Body of a two-jaw pneumatic gripper: cylinder, jaw guide and mount. Millimetres from base plane (Z) and piston axis; jaws along X, front +Y. 1,500 a year.
- Piston 30.9, hub top Z18, rising 9.6 to a stop; rod 9.94; springs 24.8 outside and 15 inside, seated at Z35.5; 8 bar.
- Jaw foot 19.6 wide, Z38.03–49.47; neck 10.94; 350 N at Z59.7.
- Cam 6.8 wide under each jaw, down to Z35.6, over an 8 mm sensor at X±37 ending at Z34.5.
- Sensor brackets on X±32: M2.5 at Y−6.5, Z19.5 and Z25.2.
- Base cover 45.5 × 2.5, spigot 30.9 up to Z6.2; M3 at (±17, ±14.5).
- Top cover 26 square at Z57; M3 on 18 square.
- Mounting: M4 from above or M5 from below at (±26, ±15); M5 from the front at X±26, Z30.5; 4 mm dowels at ±(27.5, 6).
- Air: M5 at X±20, Z20, front and back; base holes at (±20, 0); 2.5 mm balls, pressed in at X32, Z25.5 and X−32, Z8.3, close the feed drillings.
- Two 4 mm magnetic switches in the front.

Cylinder and jaw guide share one block, so I mill it from 6061-T6 bar, hone the 31 mm cylinder and the 10 mm rod bore, and hard anodise it. A casting's pores could leak through the thinnest part of the pressurised cylinder wall, 0.8 mm behind the 4.2 mm switch grooves. At 8 bar that wall sees 0.8 × 31 / (2 × 0.8) = 15.5 MPa.

The T-slot is 20 × 11.5 under an 11 mm neck, with 10 mm of wall on each side of the foot, less where the mounting bores, grease hole, switch grooves and type plate cut into it. The head is 80 long to guide the jaws. The body below is 64, which leaves room for the sensor brackets under the head.

A boss 14.4 in diameter stands in the spring pocket. It guides the rod over 10.4 mm, holds its seal and stops the piston's hub at Z27.6.

Each port meets an upright 2.5 mm passage, and 2 mm feeds lead on into the cylinder. A dimple 0.45 deep keeps the lower feed's edge off the piston seal during assembly.

The model, in CadQuery:

```python
"""Housing."""

from math import radians, tan
import cadquery as cq

HEAD_L = 80
BODY_L = 64
THICK = 40
HEIGHT = 58.5
SHOULDER = 32.5  # underside of the guide head
EDGE_R = 2
LEAD_IN = 0.3
FRONT, END = THICK / 2, BODY_L / 2
NECK_W = 11
FOOT_W = 20
FOOT_H = 11.5
SLOT_Z = 38  # floor of the T-slot
LIP_CHAMFER = 0.8  # clears the root of the jaw's neck
MOUNT_X, MOUNT_Y = 26, 15
TOP_BORE_D, TOP_BORE_Z, TOP_SINK_D = 7.8, 25.5, 4.5
BASE_THREAD, BASE_THREAD_L = 5, 10
CROSS_Z, CROSS_D = 30.5, 5.5
CROSS_BORE_D, CROSS_BORE_L = 9.5, 12
DOWEL_D, DOWEL_L, DOWEL_X, DOWEL_Y = 4, 6, 27.5, 6
BORE = 31
BORE_LEAD, BORE_LEAD_ANGLE = 1.4, 15  # for the seals
ROOF_Z, POCKET_D = 35.5, 26.5  # the pocket that seats the closing springs
GUIDE_D, ROD_RING_Z = 14.4, 2.5  # the boss in that pocket, which guides the rod and holds its seal
ROD_D = 10
STROKE = 9.6  # of the piston
CORD_DEPTH = 1.2
CORD_GROOVE = 2
PORT_X, PORT_Z = 20, 20
PORT_THREAD = 5
PORT_L = 7
PASSAGE_D, FEED_D = 2.5, 2
OPEN_FEED_Z, CLOSE_FEED_Z = 8.3, 25.5
RELIEF_R, RELIEF_DEPTH = 6, 0.45  # a dimple that keeps the opening feed's edge off the piston seal on its way in
RELIEF_X = RELIEF_R - RELIEF_DEPTH - BORE / 2
BALL_SEAT_D = 2.45
BALL_SEAT_L = 2.5
PORT_RING_D, PORT_CORD, PORT_RING_DEPTH = 3, 1, 0.75
GREASE_X, GREASE_Z, GREASE_THREAD = -15, 46, 5
SWITCH_X, SWITCH_MOUTH, SWITCH_END, SWITCH_FLARE = 3.5, 3, 42.5, 0.4
SWITCH_D, SWITCH_Y, SWITCH_TOP = 4.2, 18.1, 39.5
SWITCH_DEPTH = 3.2  # drilled and then opened, so their last 3 mm have a flat floor
BASE_L, BASE_T, BASE_GAP = 45.5, 2.5, 0.15
PISTON_Z = 2.8
BASE_SCREW, BASE_SCREW_L, BASE_SCREW_X, BASE_SCREW_Y = 3, 10, 17, 14.5
COVER_W, COVER_R, COVER_GAP = 26, 4, 0.15
COVER_PITCH, COVER_SCREW = 18, 3
COVER_T, COVER_Z, COVER_SCREW_L = 2, 57, 6
LABEL_W, LABEL_H, LABEL_R, LABEL_Z, LABEL_GAP = 15, 11.5, 2, 49.8, 0.15
LABEL_SUNK = 0.4
HUB_H = 15.2
GUIDE_Z = PISTON_Z + HUB_H + STROKE  # the end of the bore, and of the boss that stops the hub
CAM_WAY_W, CAM_WAY_X, CAM_WAY_Z = 9, 28.5, 35.2
SENSOR_X = 37
BRACKET_T = 12
BRACKET_SCREW, BRACKET_SCREW_Y, BRACKET_BORE_L = 2.5, 6.5, 3
FIX_SCREW_L = 16
FIX_SCREW_Z = (19.5, 25.2)
DRILL_POINT = 140
PITCH = {2.5: 0.45, 3: 0.5, 5: 0.8}
SIDES = (1, -1)
UP = (0, 0, 1)
DOWN = (0, 0, -1)
FORE = (0, 1, 0)
BACK = (0, -1, 0)
ABOVE = (True, True, False)


def corners(x, y, z):
    return [(x, y, z), (-x, y, z), (-x, -y, z), (x, -y, z)]


def pair(x, y, z):
    return [(x, y, z), (-x, y, z)]


TOP_HOLES = corners(MOUNT_X, MOUNT_Y, HEIGHT)
BASE_HOLES = corners(MOUNT_X, MOUNT_Y, 0)
CROSS_HOLES = pair(MOUNT_X, FRONT, CROSS_Z)
DOWEL_HOLES = [(s * DOWEL_X, s * DOWEL_Y, 0) for s in SIDES]
FRONT_PORTS, BACK_PORTS = pair(PORT_X, FRONT, PORT_Z), pair(PORT_X, -FRONT, PORT_Z)
RISERS = pair(PORT_X, 0, BASE_T)
RISER_TOPS = (CLOSE_FEED_Z + FEED_D / 2, PORT_Z + PASSAGE_D / 2)
FEEDS = {1: (END, 0, CLOSE_FEED_Z), -1: (-END, 0, OPEN_FEED_Z)}
GREASE_HOLE = (GREASE_X, FRONT, GREASE_Z)
SWITCH_HOLES = pair(SWITCH_X, SWITCH_Y, BASE_T)
BASE_SCREW_HOLES = corners(BASE_SCREW_X, BASE_SCREW_Y, BASE_T)
COVER_HOLES = corners(COVER_PITCH / 2, COVER_PITCH / 2, COVER_Z)
FIX_HOLES = {s: [(s * END, -BRACKET_SCREW_Y, z) for z in FIX_SCREW_Z] for s in SIDES}
BASE_SCREW_THREAD_L = BASE_SCREW_L - BASE_T + 1
COVER_THREAD_L = COVER_SCREW_L - COVER_T + 1
FIX_THREAD_L = FIX_SCREW_L - BRACKET_T + BRACKET_BORE_L + 1


def facing(way, points, tool):
    """The tool at places on a face that looks that way."""
    return cq.Compound.makeCompound([tool.val().moved(cq.Plane(point, None, way).location) for point in points])


def drilled(d, depth):
    return cq.Workplane().circle(d / 2).extrude(-depth)


def countersunk(d, angle=90):
    height = d / 2 / tan(radians(angle / 2))
    return cq.Workplane(obj=cq.Solid.makeCone(d / 2, 0, height, cq.Vector(0, 0, 0), cq.Vector(*DOWN)))


def drilled_blind(d, depth):
    return drilled(d, depth).union(countersunk(d, DRILL_POINT).translate((0, 0, -depth)))


def core_depth(thread, length):
    return length + 2 * PITCH[thread]


def tapped(thread, length):
    return drilled(thread, length).union(drilled_blind(thread - PITCH[thread], core_depth(thread, length)))


LIP_Z = SLOT_Z + FOOT_H
SLOT_FLANK = [(SLOT_Z, FOOT_W / 2), (LIP_Z, FOOT_W / 2), (LIP_Z, NECK_W / 2 + LIP_CHAMFER), (LIP_Z + LIP_CHAMFER, NECK_W / 2), (HEIGHT, NECK_W / 2)]  # z, y

housing = (
    cq.Workplane(origin=(0, 0, SHOULDER))
    .box(HEAD_L, THICK, HEIGHT - SHOULDER, centered=ABOVE)
    .edges("|Z or (|X and >Z)")
    .fillet(EDGE_R)
    .union(cq.Workplane().box(BODY_L, THICK, SHOULDER, centered=ABOVE))
    .cut(cq.Workplane().box(BASE_L + 2 * BASE_GAP, THICK, BASE_T, centered=ABOVE))
)

# T-slot, with the ways for cams and sensors in its floor, and the seat of the top cover
slot = (
    cq.Workplane("YZ")
    .polyline([(y, z) for z, y in SLOT_FLANK] + [(-y, z) for z, y in reversed(SLOT_FLANK)])
    .close()
    .extrude(HEAD_L / 2, both=True)
)
housing = housing.cut(slot)
housing = (
    housing.edges()
    .filter(
        lambda e: abs(e.Center().x) > HEAD_L / 2 - EDGE_R / 2
        and abs(e.Center().y) < FOOT_W / 2 + 1
        and SLOT_Z + 1 < e.Center().z < HEIGHT - 1
    )
    .chamfer(LEAD_IN)
)
for x, z in ((CAM_WAY_X, CAM_WAY_Z), (SENSOR_X, SHOULDER)):
    housing = housing.cut(
        cq.Workplane(origin=(0, 0, z))
        .pushPoints([(HEAD_L / 2, 0), (-HEAD_L / 2, 0)])
        .slot2D(HEAD_L - 2 * x + CAM_WAY_W, CAM_WAY_W)
        .extrude(SLOT_Z - z)
    )
housing = housing.cut(
    cq.Workplane(origin=(0, 0, COVER_Z))
    .rect(COVER_W + 2 * COVER_GAP, COVER_W + 2 * COVER_GAP)
    .extrude(HEIGHT - COVER_Z)
    .edges("|Z")
    .fillet(COVER_R + COVER_GAP)
)
housing = housing.cut(facing(UP, COVER_HOLES, tapped(COVER_SCREW, COVER_THREAD_L)))

# Cylinder, the springs' pocket round the guide boss, and the rod's bore with its seal groove
ring_z = GUIDE_Z + ROD_RING_Z
cylinder = (
    cq.Workplane("XZ")
    .polyline(
        [
            (0, BASE_T),
            (BORE / 2 + BORE_LEAD * tan(radians(BORE_LEAD_ANGLE)), BASE_T),
            (BORE / 2, BASE_T + BORE_LEAD),
            (BORE / 2, GUIDE_Z),
            (POCKET_D / 2 + LEAD_IN, GUIDE_Z),
            (POCKET_D / 2, GUIDE_Z + LEAD_IN),
            (POCKET_D / 2, ROOF_Z),
            (GUIDE_D / 2, ROOF_Z),
            (GUIDE_D / 2, GUIDE_Z + LEAD_IN),
            (GUIDE_D / 2 - LEAD_IN, GUIDE_Z),
            (ROD_D / 2 + LEAD_IN, GUIDE_Z),
            (ROD_D / 2, GUIDE_Z + LEAD_IN),
            (ROD_D / 2, ring_z - CORD_GROOVE / 2),
            (ROD_D / 2 + CORD_DEPTH, ring_z - CORD_GROOVE / 2),
            (ROD_D / 2 + CORD_DEPTH, ring_z + CORD_GROOVE / 2),
            (ROD_D / 2, ring_z + CORD_GROOVE / 2),
            (ROD_D / 2, SLOT_Z - LEAD_IN),
            (ROD_D / 2 + LEAD_IN, SLOT_Z),
            (0, SLOT_Z),
        ]
    )
    .close()
    .revolve(360, (0, 0, 0), (0, 1, 0))
)
housing = housing.cut(cylinder)
housing = housing.cut(facing(DOWN, BASE_SCREW_HOLES, tapped(BASE_SCREW, BASE_SCREW_THREAD_L)))

# Mounting holes
housing = (
    housing.cut(facing(UP, TOP_HOLES, drilled(TOP_BORE_D, HEIGHT - TOP_BORE_Z)))
    .cut(facing(UP, TOP_HOLES, drilled(BASE_THREAD - PITCH[BASE_THREAD], HEIGHT)))
    .cut(facing(UP, corners(MOUNT_X, MOUNT_Y, TOP_BORE_Z), countersunk(TOP_SINK_D, 118)))
    .cut(facing(DOWN, BASE_HOLES, drilled(BASE_THREAD, BASE_THREAD_L)))
    .cut(facing(DOWN, DOWEL_HOLES, drilled(DOWEL_D, DOWEL_L)))
    .cut(facing(DOWN, DOWEL_HOLES, drilled(DOWEL_D - 0.2, DOWEL_L + 1)))
    .cut(facing(DOWN, DOWEL_HOLES, countersunk(DOWEL_D + 2 * LEAD_IN)))
    .cut(facing(FORE, CROSS_HOLES, drilled(CROSS_BORE_D, CROSS_BORE_L)))
    .cut(facing(FORE, CROSS_HOLES, countersunk(CROSS_BORE_D + 2 * LEAD_IN)))
    .cut(facing(FORE, CROSS_HOLES, drilled(CROSS_D, THICK)))
)

# Air: each port runs from front to back and meets a riser, from which a feed leads into the cylinder
for way, ports in ((FORE, FRONT_PORTS), (BACK, BACK_PORTS)):
    housing = housing.cut(facing(way, ports, tapped(PORT_THREAD, PORT_L)))
housing = housing.cut(facing(FORE, FRONT_PORTS, drilled(PASSAGE_D, THICK)))
for side, riser, top in zip(SIDES, RISERS, RISER_TOPS):
    outward = (side, 0, 0)
    housing = (
        housing.cut(facing(DOWN, [riser], drilled(PASSAGE_D, top - BASE_T)))
        .cut(facing(DOWN, [riser], drilled(PORT_RING_D + 2 * PORT_CORD, PORT_RING_DEPTH)))
        .cut(facing(outward, [FEEDS[side]], drilled(FEED_D, END - BORE / 2 + 1)))
        .cut(facing(outward, [FEEDS[side]], drilled(BALL_SEAT_D, BALL_SEAT_L)))
        .cut(facing(outward, [FEEDS[side]], countersunk(BALL_SEAT_D + 2 * LEAD_IN)))
        .cut(facing(outward, FIX_HOLES[side], tapped(BRACKET_SCREW, FIX_THREAD_L)))
    )
housing = housing.cut(cq.Workplane(origin=(RELIEF_X, 0, OPEN_FEED_Z)).sphere(RELIEF_R))

# Front: grease hole, switch slots, and the seat of the type plate
housing = (
    housing.cut(facing(FORE, [GREASE_HOLE], drilled(GREASE_THREAD, PORT_L)))
    .cut(facing(FORE, [GREASE_HOLE], drilled(GREASE_THREAD - PITCH[GREASE_THREAD], FRONT)))
    .cut(facing(DOWN, SWITCH_HOLES, drilled_blind(SWITCH_D, SWITCH_TOP - BASE_T)))
    .cut(
        cq.Workplane("XZ", origin=(0, FRONT, 0))
        .pushPoints([(SWITCH_X, 0), (-SWITCH_X, 0)])
        .slot2D(2 * SWITCH_END, SWITCH_MOUTH, 90)
        .extrude(SWITCH_DEPTH)
    )
    .cut(
        cq.Workplane("XZ", origin=(0, FRONT, 0))
        .pushPoints([(SWITCH_X, BASE_T), (-SWITCH_X, BASE_T)])
        .polygon(4, SWITCH_MOUTH + 2 * SWITCH_FLARE)
        .extrude(SWITCH_DEPTH)
    )
    .cut(
        cq.Workplane("XZ", origin=(0, FRONT, LABEL_Z))
        .rect(LABEL_W + 2 * LABEL_GAP, LABEL_H + 2 * LABEL_GAP)
        .extrude(LABEL_SUNK)
        .edges("|Y")
        .fillet(LABEL_R + LABEL_GAP)
    )
)

result = housing
```
